The last wheel inside a lock-seam pipe machine has to dent the finished seam, so that its plies cannot slide along each other. The seam is 6.5 mm wide and runs centrally over the wheel at 9.5 m/min with its pressed face 10.25 mm above the wheel's axis, and the dents should be 0.25 mm deep. The wheel turns on a needle bearing of 10 × 14 × 15 mm in a mandrel pocket 16 mm wide, another wheel's rim lies 11.4 mm below the axis, the load is up to 2,500 N, the tooling must last 2,000 hours, and 20 wheels a year are needed.

Dents across the seam resist sliding along it, so the tread is a fine gear: 40 teeth of module 0.5, about 1.6 mm apart. The tip diameter is 21 mm, because 10.25 + 0.25 = 10.5 mm is the radius that gives the wanted depth. It also clears the wheel below by 0.9 mm.

The toothed band is only 3 mm wide. It presses on the middle of the seam and leaves 1.75 mm on each side, where the folds are, undented.

The bearing needs a longer seat than that. The hub is therefore 15.8 mm wide, with 0.1 mm of play to each wall of the pocket. At 18.35 mm diameter it stays at least 0.8 mm off the seam and leaves a 2.2 mm wall round the bearing.

The wheel is turned from 100Cr6, and the teeth are hobbed. After hardening, the bore is ground to 13.98 mm for a press fit, and the end faces are ground too.

CAD program (build123d, mm):

```python
"""Knurl wheel."""

import math
from build123d import *

KNURL_W = 3
N7 = 0.02
MANDREL_GROOVE = 16
KNURL_MODULE = 0.5
KNURL_TEETH = 40
NEEDLE_BEARING = (10, 14, 15)
WHEEL_BUSH = (6, 8, 7, 12, 1)
X, Y, Z = Vector(1, 0, 0), Vector(0, 1, 0), Vector(0, 0, 1)
CUT = Mode.SUBTRACT
BASE = (Align.CENTER, Align.CENTER, Align.MIN)


def polar(r, degrees):
    return (r * math.cos(math.radians(degrees)), r * math.sin(math.radians(degrees)))


def both(size):
    return (-size / 2, size / 2)


def boss(starts, way, d, length, mode=Mode.ADD):
    with Locations(*[Plane(p, z_dir=way) for p in starts]):
        Cylinder(d / 2, length, align=BASE, mode=mode)


def drill(starts, way, d, depth, counterbore=None, pointed=False):
    boss(starts, way, d, depth, CUT)
    if counterbore:
        boss(starts, way, *counterbore, CUT)
    if pointed:  # a drill point of 140 degrees
        with Locations(*[Plane(Vector(p) + way * depth, z_dir=way) for p in starts]):
            Cone(d / 2, 0, 0.18 * d, align=BASE, mode=CUT)


def sketch_of(points, plane):
    """A closed outline. (u, v) is a corner, (u, v, r) a rounded one, (u, v, "arc") a point on an arc between its neighbours."""
    with BuildSketch(plane) as sketch:
        with BuildLine():
            for k, p in enumerate(points):
                q, after = points[(k + 1) % len(points)], points[(k + 2) % len(points)]
                if q[-1] == "arc":
                    ThreePointArc(p[:2], q[:2], after[:2])
                elif p[-1] != "arc":
                    Line(p[:2], q[:2])
        make_face()
        for p in points:
            if len(p) == 3 and p[2] != "arc":
                fillet(sketch.vertices().sort_by_distance(p[:2])[0], p[2])
    return sketch.sketch


def across(way, start):
    """The sketch plane square to an axis: (y, z) across X, (x, z) across Y, (x, y) across Z."""
    return Plane.YZ.offset(start) if way == X else Plane.XZ.offset(-start) if way == Y else Plane.XY.offset(start)


def prism(points, way, span, mode=Mode.ADD):
    extrude(sketch_of(points, across(way, span[0])), amount=span[1] - span[0], dir=way, mode=mode)


def turned(points, way=Z, mode=Mode.ADD):
    """Revolves an outline of (place along the axis, radius) about that axis."""
    plane = Plane.XY if way == X else Plane.YZ if way == Y else Plane.ZX
    revolve(sketch_of(points, plane), Axis((0, 0, 0), way), mode=mode)


def gear_outline(module, teeth, backlash, helix=0.0, root_r=0):
    """Involute teeth of 20 degrees, one of them on the first axis. With root_r they flare into a rounded root, as the hob leaves it."""
    pitch = module * teeth / 2 / math.cos(helix)
    base = pitch * math.cos(math.atan(math.tan(math.radians(20)) / math.cos(helix)))
    root, tip = pitch - 1.25 * module, pitch + module

    def involute(r):
        return math.tan(math.acos(min(1, base / r))) - math.acos(min(1, base / r))

    def flank(r, k, side):
        half = math.pi / 2 / teeth - backlash / 2 / pitch + involute(pitch) - involute(r) + (r == root) * root_r / 4 / root
        return polar(r, 360 * k / teeth + side * math.degrees(half))

    foot, blend = pitch - 0.75 * module, [root_r] * bool(root_r)
    return [p for k in range(teeth) for p in ((*flank(root, k, -1), *blend), flank(foot, k, -1), (*flank(pitch, k, -1), "arc"), flank(tip, k, -1),
                                              flank(tip, k, 1), (*flank(pitch, k, 1), "arc"), flank(foot, k, 1), (*flank(root, k, 1), *blend))]


WHEEL_HALF, NEEDLE_BORE, BUSH_BORE = MANDREL_GROOVE / 2 - 0.1, NEEDLE_BEARING[1] - N7, WHEEL_BUSH[1] - N7


def mandrel_wheel(face, rim, bushed=False):
    """Bored for a needle bearing, or for two flanged bushes."""
    half = WHEEL_HALF - WHEEL_BUSH[4] * bushed
    turned([(-half, 0), (-half, rim, 0.5), *face, (half, rim, 0.5), (half, 0)], X)
    drill([X * -half], X, BUSH_BORE if bushed else NEEDLE_BORE, 2 * half)


def knurl_hub():
    mandrel_wheel([], KNURL_MODULE * (KNURL_TEETH / 2 - 1.25) - 0.2)


with BuildPart() as wheel:
    prism(gear_outline(KNURL_MODULE, KNURL_TEETH, 0), X, both(KNURL_W))
    knurl_hub()

result = wheel.part
```
